The hub couples a mower's blade disc to its motor shaft. 30,000 are needed a year.

Heights in mm from the disc's top face, on the shaft's axis:
- Motor shaft Ø8, with a flat 3 from the axis. It comes from above, has a Ø12 shoulder at +10, and ends at −2.5 with an M4 thread in its tip. A screw and a Ø12 washer clamp the hub from below.
- The disc is 3 thick, with a Ø15.1 hole. Three M4 screws come up through it at radius 13, 120° apart.
- A fixed shield lies above, from +4.5, with a hole of radius 19.
- Speed 3,300 rpm. Driving torque reaches 0.18 N m, braking about 0.6 N m. A lost blade leaves 22 N out of balance.
- Wet grass; the disc is taken off for service.

The disc must run true and come off again, so screw threads and shaft seat belong in metal. Die casting in A380 gives the shape, and the holes are then drilled and tapped and the D-shaped bore broached.

The hub is 13 mm long, from the shoulder at +10 to −3. The shaft ends 0.5 mm short of that, so its screw clamps the hub firmly against the shoulder. Under braking the flat sees about 23 MPa over 11 mm of length, which is little for this alloy. The bore has 0.06 mm of play.

A flange, Ø36 × 3, lies on the disc and keeps it square. Below it a Ø14.8 spigot centres the disc. Bosses on the flange give the three threads 6.5 mm of length. They reach up past the shield's lower face, but only to radius 17, so they turn freely inside its hole.

The model, in build123d:

```python
"""Disc hub, drawn at its height in the mower: the disc's top face, from which the brief measures, is at z = 59."""

import math
from build123d import *

DRAFT = 0.7
LEAD_IN = 0.5  # chamfer at the mouth of a seat
CUTTER_SHAFT = 8
CUTTER_FLAT = 3
DISC_Z = (56, 59)
DISC_SCREW_R = 13
HUB = 15
HUB_FLANGE = 36
HUB_TOP = 69
HUB_PLAY = 0.06
HUB_BOSS = 6.5


def tan(degrees):
    return math.tan(math.radians(degrees))


def polar(r, degrees, about=(0, 0)):
    return (about[0] + r * math.cos(math.radians(degrees)), about[1] + r * math.sin(math.radians(degrees)))


def bosses(places, d, tip, root, draft=DRAFT, mode=Mode.ADD, plane=Plane.XY):
    """Round bosses, d across at the height tip and wider toward root; subtracted, they are drafted pockets."""
    low, high = sorted((tip, root))
    radii = [d / 2 + abs(z - tip) * tan(draft) for z in (low, high)]
    with Locations(*(plane.location * Pos(p[0], p[1], (low + high) / 2) for p in places)):
        Cone(*radii, high - low, mode=mode) if draft else Cylinder(d / 2, high - low, mode=mode)


def holes(places, d, start, end, plane=Plane.XY):
    bosses(places, d, start, end, 0, Mode.SUBTRACT, plane)


def lead_ins(places, d, mouth, way, size=LEAD_IN, plane=Plane.XY):
    """Chamfers the mouths of holes; way is 1 where the holes run upward from there, and -1 where downward."""
    bosses(places, d - 0.2, mouth + way * (size + 0.1), mouth, 45, Mode.SUBTRACT, plane)


CENTRE = [(0, 0)]
DISC_SCREWS = [polar(DISC_SCREW_R, 60 + 120 * k) for k in range(3)]


def d_bar(d, flat_at, low, high):
    """A round bar with one flat that faces +x."""
    with BuildPart() as bar:
        bosses(CENTRE, d, low, high, 0)
        split(bisect_by=Plane.YZ.offset(flat_at), keep=Keep.BOTTOM)
    return bar.part


low, seat = DISC_Z
with BuildPart() as hub:
    bosses(CENTRE, HUB_FLANGE, seat + 3, seat, 2)
    bosses(CENTRE, HUB - 0.4, HUB_TOP, seat + 1, 1.5)
    bosses(CENTRE, HUB - 0.2, low, seat, 1.5)
    bosses(DISC_SCREWS, 7.6, seat + HUB_BOSS, seat + 1, 2)
    add(d_bar(CUTTER_SHAFT + HUB_PLAY, CUTTER_FLAT + HUB_PLAY / 2, low, HUB_TOP), mode=Mode.SUBTRACT)
    lead_ins(CENTRE, 2 * CUTTER_FLAT, HUB_TOP, -1, 1.4)
    holes(DISC_SCREWS, 4, seat, seat + HUB_BOSS)

result = hub.part
```
